Body of a robot joint. Heights run along the joint's axis from the output flange's seam face; angles run from the side port.
- Gear unit: 110 mm across, back face at 42, twelve M4 screws on a 102 mm circle from 15° on. The housing starts at 7.2, under a 117 mm closing ring.
- Shaft seal: 110 mm across, pressed in at 7.6 to 13.6, in front of the gear.
- Motor bearing: 37 mm, at 42 to 49, with a 1 mm spring behind it.
- Stator: 85 mm, at 57 to 79, windings 7 mm longer at each end.
- Plate: 110 mm across, at 98.5, four M3 at radius 48.5 (±36°, ±84°), 2 mm dowels at ±69°.
- Cap: on a plane tilted 18°, crossing the axis at 108.5, highest at the port.
- Port: centre at 67.2, face 68.65 from the axis. Takes a 92 mm spigot, ten M4 on a 104 mm circle, a 3 mm guide pin, a grease screw, and wires to the plate's upper side.
- Torque: 150 Nm, 263 at worst. IP54.
- 12,000 a year.

Two crossing barrels with seats inside suit a casting, and 12,000 a year pays for a steel die. A356 fills thin walls and can be heat-treated. Three drawn cores form the gear room, the motor room and the port, with 2° of draft on the gear room and port. At least 1 mm of stock is left where seats are bored.

The barrel is 117 mm across, to match the closing ring. That leaves 3.5 mm of wall round the gear and 3 mm round the plate's room. The stator is much smaller, so solid metal round it would be 16 mm thick. Six pockets hollow out the far side, and on the port side a 4.5 mm sleeve is tied to the port by four ribs.

A window 14 mm wide leads the wires from the port past the plate's edge. At 263 Nm the gear is held by friction: twelve M4 at 3,000 N, 0.15 and 51 mm give 275 Nm. That margin is thin, so the tightening torque matters. The port can carry the next joint's full torque, and its ten M4 at 52 mm would hold only 234 Nm at 3,000 N, too little for 263. They must be class 8.8 and tightened to 4,000 N, which gives 312 Nm.

The part in CadQuery (millimetres):

```python
"""Large housing."""

import math
import cadquery as cq

SOCKET_DEPTH = 6.5
GREASE_DEPTH = 3.5
SPOT_D = 6.2
SPOT_DEPTH = 0.4
GUIDE_D = 3
GUIDE_DEPTH = 6
CAST_STOCK, CORE_DRAFT, CORE_REACH = 1.2, 2, 10
PLATE_THREAD = 6
PLATE_PIN_D = 2
PLATE_PIN_DEPTH = 3.5
PLATE_PIN_ANGLES = (69, -69)
WINDOW_R = 3.5
PITCH = {2: 0.4, 2.5: 0.45, 3: 0.5, 4: 0.7, 5: 0.8, 6: 1.0, 8: 1.25}


def tan(degrees):
    return math.tan(math.radians(degrees))


def polar(r, degrees):
    return r * math.cos(math.radians(degrees)), r * math.sin(math.radians(degrees))


def around(r, angles, z=0):
    return [cq.Location((0, 0, 0), (0, 0, 1), a) * cq.Location((r, 0, z)) for a in angles]


class Size:
    """The sizes of one joint module, and the levels that follow from them. Names in _r are radii."""

    barrel_r, seam_r, port_z, port_x = 58.5, 58, 67.2, 68.65
    lip, gap = 2.7, 4.5
    top, rim_z, rim_slope, rim_wall = 135.7, 108.5, 18, 3
    plate_screw_angles = (36, 84, -36, -84)
    screw, seam_step, seam_screw_l = 4, 30, 10
    circle_r, spigot_r, window = 52, 46, 14
    gear_r, gear_circle_r = 55, 51
    gear_face, gear_back, gear_screws, gear_screw_l = 20, 42, 12, 30
    bearing = ("6805", 25, 37, 7, 28.8)
    wall, pockets = 4.5, range(105, 270, 30)
    stator_r, stack = 42.5, (57, 79)
    plate_z, plate_screw, plate_screw_r = 98.5, 3, 48.5

    mouth = lip + gap
    seam_angles = [a for a in range(0, 360, seam_step) if a % 180]
    bearing_r, bearing_w = bearing[2] / 2, bearing[3]
    spring_z = gear_back + bearing_w
    room_r = barrel_r - rim_wall


LARGE = Size()


def outline(profile):
    """Corner points of a profile; a third number on a point chamfers that corner."""
    points = []
    for k, (u, v, *edge) in enumerate(profile):
        corner = cq.Vector(u, v)
        sides = [cq.Vector(*profile[j % len(profile)][:2]) for j in (k - 1, k + 1)]
        cut = [corner + (side - corner).normalized() * edge[0] for side in sides] if edge else [corner]
        points += [(p.x, p.y) for p in cut]
    return points


def turned(profile):
    """A profile of (r, z) points turned about the z axis."""
    return cq.Workplane("XZ").polyline(outline(profile)).close().revolve(360, (0, 0, 0), (0, 1, 0))


def bore(*steps, point=False):
    """A hole from the origin toward -z in steps of (diameter, depth), with or without the drill's point."""
    profile, z = [(0, 0)], 0
    for d, depth in steps:
        profile += [(d / 2, z), (d / 2, -depth)]
        z = -depth
    return turned(profile + [(0, z - 0.3 * steps[-1][0] * point)])


def tap_drill_depth(d, depth):
    return depth + 2 * PITCH[d]


def tapped(d, depth):
    return bore((d, depth), (d - PITCH[d], tap_drill_depth(d, depth)), point=True)


def reamed(d, depth):
    return bore((d, depth), (d - 0.2, depth + 1), point=True)


def drafted_slot(length, width, depth, draft, angle=0):
    """A slot from the origin toward -z that narrows with depth."""
    inset = depth * tan(draft)
    return (
        cq.Workplane("XY")
        .slot2D(length, width, angle)
        .workplane(offset=-depth)
        .slot2D(length - 2 * inset, width - 2 * inset, angle)
        .loft(ruled=True)
    )


def placed(tool, places):
    """Copies of a tool at all the places."""
    return cq.Compound.makeCompound([tool.val().moved(place) for place in places])


FLIP = cq.Location((0, 0, 0), (1, 0, 0), 180)
OUTWARD = cq.Location((0, 0, 0), (0, 1, 0), 90)  # turns z to +x


def seam_thread(s):
    return s.seam_screw_l - 1


def grease_place(s):
    return cq.Location((s.seam_r - SPOT_DEPTH, 0, -GREASE_DEPTH)) * OUTWARD


def cut_socket(s, body, face):
    """The tapped half of a seam: centring bore, screw circle, guide pin hole and grease port."""
    mouth = [(0, 0), (s.spigot_r + 0.5, 0), (s.spigot_r, -0.5), (s.spigot_r, -SOCKET_DEPTH), (0, -SOCKET_DEPTH)]
    grease_port = bore((SPOT_D, 2), (3, s.seam_r - s.spigot_r + 3))
    return (
        body
        .cut(placed(turned(mouth), [face]))
        .cut(placed(tapped(s.screw, seam_thread(s)), [face * p for p in around(s.circle_r, s.seam_angles)]))
        .cut(placed(reamed(GUIDE_D, GUIDE_DEPTH), [face * cq.Location((-s.circle_r, 0, 0))]))
        .cut(placed(grease_port, [face * grease_place(s) * cq.Location((0, 0, 2))]))
    )


def port(s):
    return cq.Plane(origin=(s.port_x, 0, s.port_z), xDir=(0, 0, 1), normal=(1, 0, 0))


def rim(s):
    """The slanted joint between housing and cap."""
    slope = tan(s.rim_slope)
    return cq.Plane(origin=(0, 0, s.rim_z), xDir=(1, 0, slope), normal=(-slope, 0, 1))


def port_blend(s):
    """Half of the fillet between barrel and port: tight in the two crotches, wide on the flank."""
    barrel_r, port_r, wires = s.barrel_r - 0.04, s.seam_r - 0.04, []
    centre = cq.Vector(0, 0, s.port_z)
    for angle in range(0, 181, 5):
        up, aside = polar(1, angle)
        ball_r = 1.8 + 0.9 * barrel_r * aside ** 4
        y = (port_r + ball_r) * aside
        ball = cq.Vector(math.sqrt((barrel_r + ball_r) ** 2 - y ** 2), y, (port_r + ball_r) * up)
        to_port, to_barrel = cq.Vector(0, -aside, -up), cq.Vector(-ball.x, -ball.y, 0).normalized()
        a, middle, b = (centre + ball + way.normalized() * ball_r for way in (to_port, to_port + to_barrel, to_barrel))
        root = middle + (to_port + to_barrel).normalized() * (2 + 0.2 * ball_r)
        wires.append(cq.Wire.assembleEdges([
            cq.Edge.makeThreePointArc(a, middle, b), cq.Edge.makeLine(b, root), cq.Edge.makeLine(root, a)]))
    return cq.Solid.makeLoft(wires)


def housing_skin(s):
    """The outside of the casting."""
    barrel = (
        cq.Workplane(cq.Plane(origin=(0, 0, s.mouth), xDir=(-1, 0, 0), normal=(0, 0, 1)))
        .circle(s.barrel_r)
        .extrude(s.top)
    )
    neck = cq.Workplane(port(s)).circle(s.seam_r).extrude(-s.port_x)
    half = port_blend(s)
    above_rim = cq.Workplane(rim(s)).rect(4 * s.barrel_r, 4 * s.barrel_r).extrude(s.top)
    return barrel.union(neck).union(cq.Workplane(obj=half).add(half.mirror("XZ"))).cut(above_rim)


def housing_cores(s):
    """The three drawn cores: gear room, motor room with its pockets, and the ribbed port."""
    lean, reach, hole_r = tan(CORE_DRAFT), CORE_REACH, s.bearing_r - 2 - CAST_STOCK
    start, floor, boss_top, end = s.mouth - reach, s.gear_back - CAST_STOCK, s.spring_z + 3, s.top + reach
    gear_r, room_r, stator_r = (r - 1 for r in (s.gear_r, s.room_r, s.stator_r))
    gear_room = turned([(0, start), (gear_r, start), (gear_r - lean * (floor - start), floor, 1.5), (hole_r, floor, 1),
                        (hole_r - lean * (boss_top - floor), boss_top), (0, boss_top)])

    ledge, well = s.plate_z + CAST_STOCK, s.gear_back + s.wall
    ledge_r = room_r - tan(1) * (end - ledge)
    pocket = drafted_slot(14 + 8, 8, ledge - s.stack[0] - 1, 1.5, angle=90)
    motor_room = (
        turned([(0, boss_top), (s.bearing_r + 3.5, boss_top), (s.bearing_r + 4.5, well),
                (stator_r - tan(1.2) * (ledge - well), well), (stator_r, ledge), (ledge_r, ledge), (room_r, end), (0, end)])
        .edges("%CIRCLE")
        .filter(lambda e: abs(e.Center().z - well) < 0.1)
        .fillet(2)
        .union(placed(pocket, around(ledge_r - 4.7, s.pockets, ledge)))
    )

    sleeve_r, step = s.stator_r + s.wall, s.stack[0]
    barrel = [(0, 0), (s.barrel_r, 0), (s.barrel_r, step - 4), (sleeve_r, step), (sleeve_r, s.plate_z - 14),
              (s.barrel_r, s.plate_z - 9), (s.barrel_r, end), (0, end)]
    rib = drafted_slot(0.8 * s.spigot_r, 3, s.port_x / 2, -CORE_DRAFT)
    rib_places = around(0.75 * s.spigot_r, (45, 135, 225, 315), -SOCKET_DEPTH - 1.5)
    port_r, port_depth = s.spigot_r - 0.7, reach + s.port_x / 2
    port_room = (
        cq.Workplane(port(s))
        .workplane(offset=reach)
        .circle(port_r)
        .workplane(offset=-port_depth)
        .circle(port_r - lean * port_depth)
        .loft(ruled=True)
        .cut(turned(barrel).rotate((0, 0, 0), (0, 0, 1), 180))
        .cut(placed(rib, [cq.Location(port(s)) * p for p in rib_places]))
    )
    return gear_room, motor_room, port_room


def gear_bore_profile(s):
    """Seats of seal and gear, rear motor bearing and wave spring, from the mouth inward."""
    return [(s.gear_r + 0.6, s.mouth), (s.gear_r, s.mouth + 1), (s.gear_r, s.gear_back), (s.bearing_r + 0.5, s.gear_back),
            (s.bearing_r, s.gear_back + 0.5), (s.bearing_r, s.spring_z + 1), (s.bearing_r - 2, s.spring_z + 1), (s.bearing_r - 2, s.spring_z + 4)]


def motor_bore_profile(s):
    """Room of the board, ledge of the heat sink and seat of the stator, from the rim inward."""
    return [(s.room_r, s.top), (s.room_r, s.plate_z), (s.stator_r + 0.4, s.plate_z), (s.stator_r, s.plate_z - 0.4),
            (s.stator_r, s.stack[0]), (s.stator_r - 3, s.stack[0])]


def gear_angles(s):
    return [(k + 0.5) * 360 / s.gear_screws for k in range(s.gear_screws)]


def gear_thread(s):
    return s.gear_screw_l - (s.gear_back - s.gear_face) + 1.2


def window_levels(s):
    return s.stack[1] + 1.5, s.plate_z + 3


def make_housing(s):
    housing = housing_skin(s)
    for core in housing_cores(s):
        housing = housing.cut(core)
    for seats in (gear_bore_profile(s), motor_bore_profile(s)):
        room = turned([(0, seats[0][1]), *seats, (0, seats[-1][1])])
        housing = housing.cut(room.rotate((0, 0, 0), (0, 0, 1), 180))
    housing = cut_socket(s, housing, cq.Location(port(s)))
    gear_places = [p * FLIP for p in around(s.gear_circle_r, gear_angles(s), s.gear_back)]
    low, high = window_levels(s)
    window = (  # way of the wires from the port to the board
        cq.Workplane("YZ", origin=(s.port_x, 0, (low + high) / 2))
        .rect(s.window, high - low)
        .extrude(s.stator_r - 2 - s.port_x)
        .edges("|X")
        .fillet(WINDOW_R)
    )
    return (
        housing
        .cut(placed(tapped(s.screw, gear_thread(s)), gear_places))
        .cut(placed(tapped(s.plate_screw, PLATE_THREAD), around(s.plate_screw_r, s.plate_screw_angles, s.plate_z)))
        .cut(placed(bore((PLATE_PIN_D, PLATE_PIN_DEPTH), point=True), around(s.plate_screw_r, PLATE_PIN_ANGLES, s.plate_z)))
        .cut(window)
    )


result = make_housing(LARGE)
```
